In an oscillating fan, a crank rocks the head through this connecting piece. One end runs on a pin on the crank, the other on a pin on the fixed neck, and the pins' centres must stay 46.1 mm apart.

Both pins are 6.0 mm in diameter and stand on 9 mm shoulders. A 9 mm washer closes each pin, leaving 1.75 mm between shoulder and washer at the crank and 1.8 mm at the neck. A round post, 17 mm in diameter, stands 22 mm from the neck's pin, centre to centre. Once in each turn, the line between the two pins comes within 15.2 mm of the post's centre.

The force is normally about 20 N each way. A blocked head can raise it; allow 100 N. It moves slowly, about 6 cycles a minute, in dry indoor air. 200,000 a year.

Two holes at a fixed distance need no more than a flat strip, so I stamp it from 1.5 mm DC01 in one compound die, which cuts the holes and outline together. It is then tumbled to take off the burrs and zinc plated. The thickness leaves at least 0.25 mm under each washer, so it turns freely.

The holes are 6.2 mm on 6.0 mm pins. The strip is 11 mm wide with round ends, which leaves 2.4 mm of steel on each side of a hole. At 100 N that section, 4.8 × 1.5 mm, carries 14 MPa. More width would cost clearance: half of 11 mm, taken from 15.2 mm, leaves 9.7 mm, and the post takes 8.5 mm of that. About 1.2 mm remains, enough for the play in the pins.

CAD program (FreeCAD, mm):

```python
"""Link."""

import FreeCAD as App
import Part
from FreeCAD import Vector
from math import hypot, sqrt

SHAFT_D = 8
MODULE = 0.8
WHEEL_TEETH = 44
PINION_TEETH = 12
GEAR_TEETH = 54
WHEEL_AT = (SHAFT_D / 2 - MODULE + MODULE * WHEEL_TEETH / 2, 43)
CRANK_AT = (-5, WHEEL_AT[1] + sqrt((MODULE * (PINION_TEETH + GEAR_TEETH) / 2) ** 2 - (WHEEL_AT[0] + 5) ** 2))
CRANK_R = 15
ROCKER_R = 22
LINK_W = 11
LINK_T = 1.5
LINK_HOLE = 6.2
LINK_L = round(sqrt(hypot(*CRANK_AT) ** 2 - ROCKER_R ** 2 + CRANK_R ** 2), 1)

r = LINK_W / 2
outline = Part.Wire([
    Part.LineSegment(Vector(0, -r, 0), Vector(LINK_L, -r, 0)).toShape(),
    Part.Arc(Vector(LINK_L, -r, 0), Vector(LINK_L + r, 0, 0), Vector(LINK_L, r, 0)).toShape(),
    Part.LineSegment(Vector(LINK_L, r, 0), Vector(0, r, 0)).toShape(),
    Part.Arc(Vector(0, r, 0), Vector(-r, 0, 0), Vector(0, -r, 0)).toShape(),
])
result = Part.Face(outline).extrude(Vector(0, 0, LINK_T))
for x in (0, LINK_L):
    result = result.cut(Part.makeCylinder(LINK_HOLE / 2, LINK_T + 2, Vector(x, 0, -1)))

Part.show(result)
```
